Between a robot car's circuit board and its ball caster there is a gap to fill. All positions are from the ball's vertical axis, heights from the floor.

The board's underside is at 14.9 mm and the caster housing's flat top at 12.4 mm. The housing is a round cup of 16 mm with ears 7 mm wide, 23 mm over both, across the car. Two M2 screws pass through everything, 8.7 mm either side of the axis.

The housing is open at the top. Four steel balls of 3 mm, at radius 5.7 mm, press up against this part with 50 N in all when a pupil leans on the nose. Line sensors stand 8.5 mm behind the axis. Quantity: 3,000 a year.

The gap is 14.9 - 12.4 = 2.5 mm, a stock sheet thickness. Acrylic sheet cut by laser therefore needs no machining to height and no mould.

The outline follows the housing: a 16 mm disc, which leaves 0.5 mm to the line sensors, and a cross bar 26 mm long and 8.6 wide that covers the ears. Fillets of 1.5 mm join the two, since sharp inner corners start cracks in acrylic. The screw holes are 2.2 mm.

The disc is solid in the middle, because it is the lid that keeps the support balls in and takes their thrust. Each ball presses with 50/4 = 12.5 N on a very small spot. A full hand load may leave slight dents, which needs a test.

The part in OpenSCAD (millimetres):

```openscad
// Caster spacer. x forward, y across the car; origin on the ball's axis, z = 0 on the housing's flat top, 12.4 mm above the floor.

$fn = 96;

SHEET = 2.5;  // acrylic
M2_HOLE = 2.2;
CUP_D = 16;
CASTER_SCREW_Y = 8.7;
SPACER_L = 26;
SPACER_EAR_W = 8.6;
FILLET_R = 1.5;

module outline() {
    difference() {
        // round the inner corners where the ears meet the cup
        offset(r = -FILLET_R) offset(delta = FILLET_R) union() {
            circle(d = CUP_D);
            hull()
                for (s = [-1, 1])
                    translate([0, s * (SPACER_L - SPACER_EAR_W) / 2])
                        circle(d = SPACER_EAR_W);
        }
        for (s = [-1, 1])
            translate([0, s * CASTER_SCREW_Y])
                circle(d = M2_HOLE);
    }
}

module spacer() {
    linear_extrude(height = SHEET)
        outline();
}

spacer();
```
